At each arm tip of a toy quadcopter one piece must hold the motor, the rotor's bearings and the landing foot, 120,000 a year, outdoors. From the rotor axis, x outward and z = 0 at the deck on which the body rests: a 5 x 5 mm arm tube ends at x = -25.5 on z = 0; the motor, a 12 mm can with flats 10 mm apart across x, stands on z = 0 at x = -18.75, its shaft and 6.85 mm pinion passing down to a 32.65 mm gear on the rotor's shaft, which turns between z = -4 and -7; two 3 x 6 x 2.5 mm bearings have outer faces at z = -2.5 and 21.5; a cap is screwed down at x = -38, z = 16; and the foot, 19.8 mm in radius, meets z = -1.2 with screws at (-14.7, ±12.8) and two front slots at y = ±5.5, 6.6 mm wide, from z = -2.3 to -3.6. The body is open round motor and bearings; from there a gap 4.8 mm wide runs inward to x = -40.4, past the cap's screw, and its nose has a slit 2.8 mm wide along x, outward from the rotor axis. All screws are 1.7 x 6 tapping; the rotor lifts 1.1 N, the motor twists with 3.4 mN m, and a landing can push the foot sideways with 10 N at z = -62.

Keeping motor and bearings in one moulding fixes the gear centres, and nylon takes landing shocks. The tube is bonded 16 mm deep in a square seat, which resists the twist of 10 x 64.5 = 645 N mm.

The motor's sleeve is closed, 7 mm high with 1.3 mm walls, because the arm's load runs round it; its flats key the can. Two fingers above it stand 11.8 mm apart and grip the 12 mm sides. They are an undercut of 0.2 mm a side, for the sleeve below them opens to 12.2 mm, and its core cannot be drawn while the mould still encloses the fingers' outsides. The mould therefore ejects in two stages: the core travels out with the part for the first 11 mm, which frees the fingers up to their tips at z = 10.5; then it stops, and the ejectors push the part off it. The fingers spring out of its way by 0.4 / 11.8 = 3.4% of their distance, which warm nylon stands. The price is a second ejector stage in the mould. A 7.6 mm hole lets the pinion through with the motor. The bearings press into 5.9 mm seats at the ends of a long tube, so their spread resists tilting of the rotor. A 1.4 mm web ties the sleeve to the tube, and runs on through the slit in the body's nose to the front of the deck.

The deck is 1.2 mm thick. A rim below it surrounds the foot, and two lips hook into the foot's slots. Openings in the deck above the lips let the mould form them without another slide. The cap's post stands on the tube's socket.

CAD program (build123d, mm):

```python
"""Motor carrier."""

import math
from build123d import *

HUB_PITCH = 262  # between neighbouring rotors
REACH = HUB_PITCH / math.sqrt(2)  # middle to rotor axis
WALL = 1.2  # of the hard mouldings
DRAFT = 1
SLIM_DRAFT = 0.6  # on long tubes and ribs
SHUT_OFF = 4  # the lean of the sides of the slots above the lips
LEAD_IN = 0.3
PILOT_D = 1.35
BOSS_D = 4
MODULE = 0.5
PINION_TEETH = 11
GEAR_TEETH = 64
MOTOR_X = -MODULE * (PINION_TEETH + GEAR_TEETH) / 2  # the motor stands inboard of the rotor
MOTOR_D = 12
MOTOR_FLATS = 10
BEARING_D = 6
BEARING_W = 2.5
BEARING_TIGHT = 0.1  # each bearing is also shut in, between its shoulder and the gear or the shaft's collar
BOOM = 5
BOOM_TO = REACH - 25.5
BOOM_GRIP = 16
GLUE_GAP = 0.02  # a side, at the floor of a seat, where it clocks what is set in; the draft widens it toward the mouth
RING_R, RING_H, RING_BACK, RING_WRAP, RING_BEVEL = 21, 3.4, -17.5, 94, 45  # the top ring of the cage
SOCKET_MOUTH, SOCKET_W = BOOM_TO - REACH - BOOM_GRIP, BOOM + 2 * WALL + 0.4
DECK_TAIL = [(RING_BACK, 15), (MOTOR_X - MOTOR_FLATS / 2 - 2, 6)]  # half the deck behind the ring
TUBE_D, TUBE_FROM, TUBE_TO, TUBE_BORE = 8.7, -2.5, 21.5, 5.1
SLEEVE_H, SLEEVE_WALL, PINION_HOLE_D = 7, 1.3, 7.6
# The fingers undercut the sleeve's core: it travels out of the mould with the part, which is then pushed off it.
MOTOR_PLAY, MOTOR_TIGHT, FINGER_W, FINGER_H, FINGER_GRIP = 0.08, 0.2, 8.5, 3.5, 1.8
FINGER_TOP = SLEEVE_H + FINGER_H
NOSE_RIB_H, RIB_T = 17.5, 1.4
DECK_WINDOW_R, DECK_SPOKE, WINDOW_CORNER_R = (5.6, 16.4), 3.4, 1.5
FOOT_SCREWS, FOOT_BOSS_H = [(-14.7, 12.8), (-14.7, -12.8)], 3.6
LIP_Y, LIP_W, LIP_R, LIP_TOP = 5.5, 6, 18.6, -2.5  # two lips in the rim hook the front of the foot
CAP_SCREW_X, CAP_SEAT = -38, 16  # a post on the boom's socket takes the cap's screw
FOOT_R = 19.8
FOOT_PLAY = 0.2


def level(z, way=1):
    """A sketch plane at height z that faces up (1) or down (-1)."""
    return Plane((0, 0, z), x_dir=(1, 0, 0), z_dir=(0, 0, way))


def lean(height, angle=DRAFT):
    return abs(height) * math.tan(math.radians(angle))


def polar(r, angle):
    return r * math.cos(math.radians(angle)), r * math.sin(math.radians(angle))


ON_BASE = (Align.CENTER, Align.CENTER, Align.MIN)


def post(d, z0, z1, at=((0, 0),), draft=DRAFT, mode=Mode.ADD):
    """Round bosses or core pins that are d across at z0 and taper toward z1."""
    low, high = (d / 2, d / 2 - lean(z1 - z0, draft))[:: 1 if z1 > z0 else -1]
    with Locations(*[(x, y, min(z0, z1)) for x, y in at]):
        if draft:
            Cone(low, high, abs(z1 - z0), align=ON_BASE, mode=mode)
        else:
            Cylinder(d / 2, abs(z1 - z0), align=ON_BASE, mode=mode)


def bore(d, z0, z1, at=((0, 0),), draft=0):
    post(d, z0, z1, at, draft, Mode.SUBTRACT)


def lead_in(d, z, way, at=((0, 0),), size=LEAD_IN):
    """A chamfer at the mouth of a bore that opens upward (1) or downward (-1) at z."""
    bore(d + 2 * size, z, z - way * size * 1.5, at, 45)


def block(size, z0, z1, at=((0, 0),), draft=0, mode=Mode.ADD):
    """Rectangular pads or pockets that have this size at z0 and taper toward z1."""
    way = 1 if z1 > z0 else -1
    with BuildSketch(level(z0, way), mode=Mode.PRIVATE) as plan:
        with Locations(*[(x, y * way) for x, y in at]):
            Rectangle(*size)
    extrude(plan.sketch, amount=abs(z1 - z0), taper=draft, mode=mode)


def pocket(size, z0, z1, at=((0, 0),), draft=0):
    block(size, z0, z1, at, draft, Mode.SUBTRACT)


def horseshoe(r, back=RING_BACK):
    """The plan of the cage: round the rotor axis, with straight sides that close in toward the arm."""
    x, y = polar(r, RING_WRAP)
    side = y - (x - back) * math.tan(math.radians(RING_WRAP - 90))
    with BuildSketch() as plan:
        with BuildLine():
            ThreePointArc((x, -y), (r, 0), (x, y))
            Polyline((x, y), (back, side), (back, -side), (x, -y))
        make_face()
    return plan.sketch


def boom_seat(mouth, way):
    """The square seat for a boom, with a lead-in: its mouth is at x = mouth, and it runs toward way."""
    face = Plane((mouth, 0, BOOM / 2), x_dir=(0, 1, 0), z_dir=(way, 0, 0))
    width = BOOM + 2 * (GLUE_GAP + lean(BOOM_GRIP, SLIM_DRAFT))
    with BuildPart() as seat:
        with BuildSketch(face):
            Rectangle(width, width)
        extrude(amount=BOOM_GRIP, taper=SLIM_DRAFT)
        with BuildSketch(face):
            Rectangle(width + LEAD_IN, width + LEAD_IN)
        extrude(amount=2 * LEAD_IN, taper=25)
    return seat.part


def can_plan(d, flats):
    """The section of a flat-sided can; its flats face along x."""
    with BuildSketch() as plan:
        Circle(d / 2)
        Rectangle(flats, d, mode=Mode.INTERSECT)
    return plan.sketch


def sleeve_room():
    """The motor's seat: free in the sleeve, tight between the fingers' tips, with a lead-in at each."""
    free, tight, tips = MOTOR_D + MOTOR_PLAY, MOTOR_D - MOTOR_TIGHT, FINGER_TOP - FINGER_GRIP
    with BuildPart() as room:
        with BuildSketch(Plane.XZ):
            Polygon((0, 0), (free / 2, 0), (free / 2 + lean(SLEEVE_H, SLIM_DRAFT), SLEEVE_H), (tight / 2, tips), (tight / 2, FINGER_TOP - 2 * LEAD_IN), (tight / 2 + LEAD_IN, FINGER_TOP), (0, FINGER_TOP), align=None)
        revolve(axis=Axis.Z)
        with BuildSketch(Plane.XZ):
            flat = (MOTOR_FLATS + MOTOR_PLAY) / 2
            half = [(flat, 0), (flat + lean(SLEEVE_H, SLIM_DRAFT), SLEEVE_H - LEAD_IN), (flat + LEAD_IN, SLEEVE_H), (flat + LEAD_IN, FINGER_TOP)]
            Polygon(*half, *[(-x, z) for x, z in half[::-1]], align=None)
        extrude(amount=MOTOR_D, both=True, mode=Mode.INTERSECT)
    return room.part


def motor_sleeve():
    """The sleeve with its two fingers, solid."""
    with BuildPart() as sleeve:
        with BuildSketch():
            add(can_plan(MOTOR_D + MOTOR_PLAY + 2 * SLEEVE_WALL, MOTOR_FLATS + MOTOR_PLAY + 2 * SLEEVE_WALL))
        extrude(amount=FINGER_TOP, taper=SLIM_DRAFT)
        pocket((MOTOR_FLATS, 2 * MOTOR_D), SLEEVE_H, FINGER_TOP, [(side * (FINGER_W + MOTOR_FLATS) / 2, 0) for side in (1, -1)], -DRAFT)
    return sleeve.part


def lip_plan(inner, outer, width):
    """Two short arcs at the front of the cage."""
    with BuildSketch() as plan:
        with Locations(*[(outer, side * LIP_Y) for side in (1, -1)]):
            Rectangle(outer, width)
        Circle(outer, mode=Mode.INTERSECT)
        Circle(inner, mode=Mode.SUBTRACT)
    return plan.sketch


def lip_slots():
    """The slots in the deck through which the mould reaches the lips; their sides lean, so that its halves shut on each other."""
    inner = [(math.sqrt((LIP_R - LEAD_IN) ** 2 - y * y), y) for y in (LIP_Y + LIP_W / 2 + LEAD_IN, LIP_Y - LIP_W / 2 - LEAD_IN)]
    with BuildPart() as slots:
        with BuildSketch(level(LIP_TOP)):
            Polygon(*inner, *[(RING_R, y) for _, y in inner[::-1]], align=None)
        extrude(amount=-LIP_TOP, taper=-SHUT_OFF)
        mirror(about=Plane.XZ)
        post(2 * (FOOT_R + FOOT_PLAY), LIP_TOP, 0, draft=0, mode=Mode.INTERSECT)
    return slots.part


def carrier_rib():
    """The web from motor sleeve to bearing tube, and on through the slit in the body's nose down to the ring."""
    with BuildPart() as rib:
        with BuildSketch(level(0)):
            with Locations(((MOTOR_X + RING_R) / 2, 0)):
                Rectangle(RING_R - MOTOR_X, RIB_T)
        extrude(amount=NOSE_RIB_H + 1, taper=SLIM_DRAFT)
        with BuildSketch(Plane.XZ):
            with BuildLine():
                Polyline((2, NOSE_RIB_H), (0, NOSE_RIB_H), (0, SLEEVE_H), (MOTOR_X, SLEEVE_H), (MOTOR_X, 0), (2 + NOSE_RIB_H, 0))
                RadiusArc((2 + NOSE_RIB_H, 0), (2, NOSE_RIB_H), -NOSE_RIB_H)
            make_face()
        extrude(amount=RIB_T, both=True, mode=Mode.INTERSECT)
    return rib.part


motor = [(MOTOR_X, 0)]
with BuildPart() as carrier:
    with BuildSketch(level(-RING_H)):  # the rim that takes the foot; its ends are bevelled into the foot's sweep
        add(horseshoe(RING_R))
        add(horseshoe(FOOT_R + FOOT_PLAY, RING_BACK - 1), mode=Mode.SUBTRACT)
    extrude(amount=RING_H - WALL)
    split(bisect_by=Plane((RING_BACK, 0, -WALL), z_dir=(1, 0, lean(1, RING_BEVEL))))
    with BuildSketch(level(-WALL)):  # deck
        add(horseshoe(RING_R))
        Polygon(*DECK_TAIL, *[(x, -y) for x, y in DECK_TAIL[::-1]], align=None)
        with Locations(((SOCKET_MOUTH + MOTOR_X) / 2, 0)):
            Rectangle(MOTOR_X - SOCKET_MOUTH, SOCKET_W)
    extrude(amount=WALL)
    with BuildSketch(level(-RING_H)):
        add(lip_plan(LIP_R, RING_R - WALL / 2, LIP_W))
    extrude(amount=RING_H + LIP_TOP)
    add(lip_slots(), mode=Mode.SUBTRACT)
    with BuildSketch(level(-WALL)) as windows:
        Circle(DECK_WINDOW_R[1])
        Circle(DECK_WINDOW_R[0], mode=Mode.SUBTRACT)
        Polygon((0, DECK_SPOKE / 2), (RING_R, DECK_SPOKE / 2), (RING_R, RING_R), (-RING_R / 2, RING_R), align=None, mode=Mode.INTERSECT)
        fillet(windows.vertices(), WINDOW_CORNER_R)
        mirror(about=Plane.XZ)
    extrude(amount=WALL, mode=Mode.SUBTRACT)
    post(TUBE_D, 0, TUBE_TO, draft=SLIM_DRAFT)  # bearing tube
    post(TUBE_D, 0, TUBE_FROM, draft=0)
    with Locations(*motor):
        add(motor_sleeve())
    with BuildSketch(level(0)):  # boom socket
        with Locations(((SOCKET_MOUTH + MOTOR_X) / 2, 0)):
            Rectangle(MOTOR_X - SOCKET_MOUTH, SOCKET_W)
    extrude(amount=BOOM + WALL, taper=SLIM_DRAFT)
    post(BOSS_D + 0.2, BOOM + WALL, CAP_SEAT, [(CAP_SCREW_X, 0)])
    post(BOSS_D, 0, FOOT_BOSS_H, FOOT_SCREWS)
    add(carrier_rib())
    bore(TUBE_BORE + 2 * lean(TUBE_TO, SLIM_DRAFT), TUBE_TO, 0, draft=SLIM_DRAFT)
    for end, way in ((TUBE_TO, 1), (TUBE_FROM, -1)):
        bore(BEARING_D - BEARING_TIGHT, end, end - way * BEARING_W)
        lead_in(BEARING_D, end, way)
    with Locations(*motor):
        add(sleeve_room(), mode=Mode.SUBTRACT)
    bore(PINION_HOLE_D, -WALL, 0, motor)
    bore(PILOT_D, CAP_SEAT, BOOM / 2, [(CAP_SCREW_X, 0)], SLIM_DRAFT)
    bore(PILOT_D, -WALL, FOOT_BOSS_H, FOOT_SCREWS)
    add(boom_seat(SOCKET_MOUTH, 1), mode=Mode.SUBTRACT)

result = carrier.part
```
